The last motor of a robot sits in its wrist. Two leads, 5.5 and 5 mm, leave it along the wrist's bending axis, through a hollow journal on the forearm. They must be gripped close to the motor, so that bending of ±135° twists the long loop outside and never pulls at the motor.

Depths are from the wrist's side face, inward. A bearing fills the first 7 mm. Behind it is a bore of 44.94 mm down to 13 mm, ending at a shoulder with a 43 mm opening. The fixed journal has a 28 mm bore; its tip reaches 8 mm deep and needs 1 mm of free float.

The grip itself is a bought slit rubber insert for a 23 mm bore. Its body is 14 mm long, and a nose at its inner end is 20 mm across and 4 mm long. Each lead ends in a 15 mm round connector that must pass through before the insert goes in.

The insert needs a holder that turns with the wrist and reaches into the fixed journal. A flanged tube does this in one piece, turned from 6061-T6 bar.

The flange is 45 mm across, 0.06 mm larger than its bore, so it presses in against the shoulder and needs no screws. It is 4 mm thick and lies from 9 to 13 mm deep, which leaves the journal's tip exactly its 1 mm of float.

The tube is 26 mm outside and turns inside the 28 mm journal with 1 mm all round. It is 18 mm long overall, so it ends 5 mm outside the wrist's face, where the insert can be pushed in.

Its bore is 23 mm for 14 mm, the length of the insert's body, and then 21 mm for the last 4 mm, which gives the body a step to rest on and takes the 20 mm nose. The second connector passes beside the first lead: 15 + 5.5 = 20.5 mm.

The part in CadQuery (millimetres):

```python
"""Lead tube. Pressed into the wrist body behind the bearing; it turns inside the journal.

z = 0 is the flange's inner face, 13 mm deep in the wrist, and z points outward."""

import cadquery as cq

LEAD_TUBE = (26, 23, 45, 4, 18)
LEAD_BUSH_LENGTH = 14

d, bore_d, flange, thick, length = LEAD_TUBE
lead = 0.3
r, bore_r, flange_r = d / 2, bore_d / 2, flange / 2
inner_r = (bore_d - 2) / 2
seat = length - LEAD_BUSH_LENGTH

outside = [
    (flange_r - lead, 0),
    (flange_r, lead),
    (flange_r, thick - lead),
    (flange_r - lead, thick),
    (r, thick),
    (r, length - lead),
    (r - lead, length),
]
inside = [
    (inner_r + lead, 0),
    (inner_r, lead),
    (inner_r, seat - lead),
    (inner_r + lead, seat),
    (bore_r, seat),
    (bore_r, length - lead),
    (bore_r + lead, length),
]

tube = (
    cq.Workplane("XZ")
    .polyline([*outside, *reversed(inside)])
    .close()
    .revolve(360, (0, 0), (0, 1))
)

result = tube
```
